- Carries a microscope's head in front of its focusing slide, and the upper lamp underneath.
- Datum: the head's axis, at the face that its flange rests on; y toward the column, z up, mm.
- Head: register 83.92 across, 18.7 long; flange 89. It turns all round while the slide is high enough for it to clear the column. A thumbscrew from the front, M4, clamps it in a groove at z -6. Its covers sweep 0.8 above the datum plane, back past y 55.
- Slide: flat front at y 123.5, 43.9 wide, only 0.5 proud of a 70 wide column. M4 screws at x ±13, z -25 and -78 reach 5 mm forward of it.
- Lamp bracket: 48 wide, facing forward at about y 118; M3 screws at x ±12, z -50.
- Lamp lead: leaves upward at y 92 through a grommet for an 8 mm hole.
- Load: 35 N on the head's axis.
- Wiped with ethanol. 2,000 a year.

The arm joins a ring, a long reach and a flat back, all at different heights. Die casting in A380 makes that in one piece, and only the fits are machined. It is painted.

It is a shell, open below, so the core draws downward and the lamp bracket fits inside. Its walls are 3 mm at the top; the core has more draft than the outside, which thins the sides to 2.3 mm at their lowest edge. The depth grows from 17 mm at the front to about 82 mm at the slide, as the bending moment does. About the lower edge, the upper two screws share 35 x 124 / 71 = 61 N.

The ring is bored to 84 mm, which leaves 0.08 mm for the head to turn. Its front wall is 5 mm thick, or seven pitches for the M4 clamp. The top slopes down behind the ring, so the head's covers pass over it.

The back wall is 5.3 mm thick at the lower screws, enough for their 5 mm of thread. Its inner face leans by the 1 degree of draft and seats the bracket as cast. A flat pad round the 8 mm hole seats the grommet.

The part in CadQuery (millimetres):

```python
"""Arm."""

from math import acos, atan2, copysign, cos, hypot, radians, sin, tan
import cadquery as cq

SIDES = (1, -1)  # right, left
DRAFT = 1
STOCK = 0.5

COLUMN_Y = 124
SLIDE_PROUD = 0.5
RING_D = 84
RING_R = 47
RING_H = 20
CLAMP_Z = -6
ARM_BACK, ARM_W, ARM_H, ARM_WALL = COLUMN_Y - SLIDE_PROUD, 67, 95, 3
ARM_TOP = [(10, 0), (52, -1.5), (86, -3.5), (112, -8), (126, -14)]
ARM_EDGE = [(-50, -17), (-24, -17), (0, -19.5), (22, -26), (41, -36.5), (61, -53), (82, -72), (104, -86.5), (126, -96)]
ARM_SCREWS = [(s * 13, z) for z in (-25, -78) for s in SIDES]
GROMMET = (0, 92, -3)
BRACKET = (0, 118.3, -86)
BRACKET_SCREWS = [(s * 12, 36) for s in SIDES]


def post(y, d, z, height, draft=DRAFT):
    """A boss that grows thicker from its free end at z."""
    wide = d / 2 + abs(height) * tan(radians(draft))
    return cq.Workplane(
        obj=cq.Solid.makeCone(d / 2, wide, abs(height), cq.Vector(0, y, z), cq.Vector(0, 0, copysign(1, height)))
    )


def arm_plan(plane, wall, back, grow=0):
    """Ring and tangent sides, up to the back wall."""
    r, x = RING_R - wall, ARM_W / 2 - wall
    a = atan2(ARM_BACK, x) - acos(r / hypot(x, ARM_BACK))
    r, back = r + grow, back + grow
    touch, corner = (r * cos(a), r * sin(a)), ((r - back * sin(a)) / cos(a), back)
    return (
        plane.moveTo(-touch[0], touch[1])
        .threePointArc((0, -r), touch)
        .lineTo(*corner)
        .lineTo(-corner[0], corner[1])
        .close()
    )


def flank_plan(plane, grow=0):
    """Fills the ring out to the sides of the arm."""
    x0, x1, depth = RING_R - 2, RING_R - 3.5, 19
    slope = (x0 - x1) / depth
    front, back = -grow, depth + grow
    wide = x0 + grow * hypot(1, slope)
    right = [(wide - slope * front, front), (wide - slope * back, back)]
    return plane.polyline(right + [(-x, y) for x, y in right[::-1]]).close()


def under(curve, drop=0):
    """All that lies under a side line."""
    line = [(y, z - drop) for y, z in curve]
    return (
        cq.Workplane("YZ")
        .spline(line)
        .lineTo(200, line[-1][1])
        .lineTo(200, -200)
        .lineTo(-200, -200)
        .lineTo(-200, line[0][1])
        .lineTo(*line[0])
        .close()
        .extrude(200, both=True)
    )


def arm_body(wall, back, draft):
    height = ARM_H + 5
    top = arm_plan(cq.Workplane("XY"), wall, back)
    body = arm_plan(top.workplane(offset=-height), wall, back, height * tan(radians(draft))).loft(ruled=True)
    return body.intersect(under(ARM_TOP, wall))


def arm_casting():
    flank = flank_plan(cq.Workplane("XY", origin=(0, 0, -RING_H)))
    flank = flank_plan(flank.workplane(offset=RING_H - 2), (RING_H - 2) * tan(radians(DRAFT))).loft(ruled=True)
    return (
        arm_body(0, ARM_BACK + 0.2, 0.6)
        .cut(arm_body(ARM_WALL, BRACKET[1] + BRACKET[2] * tan(radians(DRAFT)), DRAFT))
        .union(post(0, RING_D + 5, -RING_H, RING_H - 2))
        .union(flank)
        .union(post(0, 2 * RING_R - 0.8, STOCK, -2.5 - STOCK))
        .union(post(GROMMET[1], 16, GROMMET[2], -3.5, draft=3))
        .cut(under(ARM_EDGE))
    )


arm = (
    arm_casting()
    .cut(cq.Workplane("XY").box(100, 100, 1, centered=(True, True, False)))
    .cut(cq.Workplane("XY", origin=(0, ARM_BACK, -100)).box(100, 5, 100, centered=(True, False, False)))
    .cut(cq.Workplane("XY").circle(RING_D / 2).extrude(RING_H + 1, both=True))
    .cut(cq.Workplane("XZ", origin=(0, -RING_R, CLAMP_Z)).circle(4 / 2).extrude(7, both=True))
    .cut(cq.Workplane("XZ", origin=(0, ARM_BACK, 0)).pushPoints(ARM_SCREWS).circle(4 / 2).extrude(8))
    .cut(
        cq.Workplane("XZ", origin=BRACKET)
        .transformed(rotate=(DRAFT, 0, 0))
        .pushPoints(BRACKET_SCREWS)
        .circle(3 / 2)
        .extrude(8, both=True)
    )
    .cut(cq.Workplane("XY", origin=GROMMET).circle(8 / 2).extrude(7, both=True))
)

result = arm
```
